- Four a year, one in each foot pad of a lunar lander. It takes the ball on the leg's end and leads the load into the pad's sole.
- Datum: the ball's centre. The ball is 47.9 mm across.
- The sole is a 4 mm aluminium shell. Its inner face is flat out to a radius of 150 mm and lies 28 mm below the datum.
- A ring-shaped cap closes over the ball from the datum plane upward. It is 76 mm across and held by four M5 screws on a 62 mm circle, which reach 12 mm below the plane.
- Load at touchdown: 5.3 kN downward, with the pad tilted up to 20 degrees.
- Dusty ground, no lubrication.

The piece is round, so I turn it from 6061, which also welds to the sole. The seat is half a sphere of 48 mm, open at the ball's centre plane: the ball drops in and the cap closes over it. Pressure on the seat is only about 3 MPa.

The body matches the cap at 76 mm. The M5 threads then have 4.5 mm of metal on either side, and 13 mm of full thread takes the screws.

The thin sole is the weak neighbour. A bare 76 mm foot would bend it at a radius of 38 mm. A flange carries the load out to a radius of 88 mm, where the edge is more than twice as long and the sole reaches less far beyond it. The flange tapers from 10 to 4 mm, the sole's own thickness. A 12 mm bore runs through the bottom.

The part in CadQuery (millimetres):

```python
"""Pad socket."""

import cadquery as cq

BALL_Z = 32
SOLE_T = 4
BALL_R = 24
SOCKET_R = 38
CAP_PCD = 62
PITCH = {5: 0.8}


def tapped(size, depth):
    """Blind thread down from the origin, with the tap drill three pitches deeper."""
    core, deep = (size - PITCH[size]) / 2, depth + 3 * PITCH[size]
    return (
        cq.Workplane("XZ")
        .polyline([(0, 0), (size / 2, 0), (size / 2, -depth), (core, -depth), (core, -deep), (0, -deep - 0.6 * core)])
        .close()
        .revolve(360, (0, 0), (0, 1))
    )


floor = SOLE_T - BALL_Z
part = (
    cq.Workplane("XZ")
    .polyline([
        (6, floor), (88, floor), (88, floor + 4), (SOCKET_R, floor + 10),
        (SOCKET_R, -0.5), (SOCKET_R - 0.5, 0), (6, 0),
    ])
    .close()
    .revolve(360, (0, 0), (0, 1))
    .cut(cq.Workplane("XY").sphere(BALL_R))
)

thread = tapped(5, 13).val()
threads = (
    cq.Workplane("XY")
    .polarArray(CAP_PCD / 2, 45, 360, 4)
    .eachpoint(lambda loc: thread.moved(loc))
)

result = part.cut(threads)
```
